A caster on a field robot is held from one side, so that the wheel slips off its axle for a puncture. Design the upright arm between the steel crown plate above and the stub axle below. Ten a year.

Datum: the crown's underside on the swivel axis; x is the trailing direction. The crown is 80 mm wide along x, centred on that axis. The wheel's axle lies at x 120 and 199.3 mm down. The steel stub axle has a 30 mm spigot and becomes one with the arm.

The tyre has a radius of 190 mm and is 165 mm wide. The arm's inner face is 103 mm from the tyre's middle. A steel rib will run down the middle of its outer face for the first 190 mm.

With the machine's heaviest tool on and another wheel off the ground, this caster carries 1,030 N. It runs in mud and over stones.

The wheel stands to one side of the arm, so the load bends the plate across its thickness. With 9.53 mm of S355 the lever from the tyre's middle to the plate's is 108 mm, and the moment 111 N m. The arm leans 31°, which leaves 95 N m of bending along it.

The weakest place is just below the rib's end, where the arm is about 58 mm wide: 95,000 / (58 × 9.53² / 6) = 108 MPa. The rest of the moment twists the arm and adds about 36 MPa of shear. Together they leave a factor of nearly three for bumps.

The top edge is 80 mm long, as wide as the crown, for the longest weld. The sides taper from there to a round end of 28 mm radius about the axle. Its hole is 30.3 mm, so the spigot slips in and can be welded on both faces. The outline needs no bends; the laser cuts it complete. It is powder-coated with the fork.

The model, in OpenSCAD:

```openscad
// Fork arm. Its top edge lies on y = 0, and the axle trails toward +x.
//
// z = 0 is the middle of the plate's thickness, 108 mm to the side of the swivel axis.

$fn = 96;

PLATE = 9.53;
THICK = 12.7;
PLAY = 0.3;  // between spigot and hole, on the diameter
PIVOT_Z = 480;
BEAM_H = 150;
BEAM_LO = PIVOT_Z - BEAM_H / 2;
TRAIL = 120;
CASTER_R = 190;  // 15 x 6.50-8
CROWN_Z = BEAM_LO - 3;
CROWN_W = 80;
STUB_SPIGOT = 30;
ARM_DROP = CROWN_Z - THICK - CASTER_R;
ARM_LEAN = atan2(TRAIL, ARM_DROP);

BOSS_R = 28;
axle = [TRAIL, -ARM_DROP];

module arm() {
    linear_extrude(height = PLATE, center = true)
        difference() {
            polygon(concat(
                [[CROWN_W / 2, 0], [-CROWN_W / 2, 0]],
                // round end, half a turn below the axle
                [for (a = [180 : 360 / $fn : 360])
                    axle + BOSS_R * [cos(a + ARM_LEAN), sin(a + ARM_LEAN)]]
            ));
            translate(axle)
                circle(d = STUB_SPIGOT + PLAY);
        }
}

arm();
```
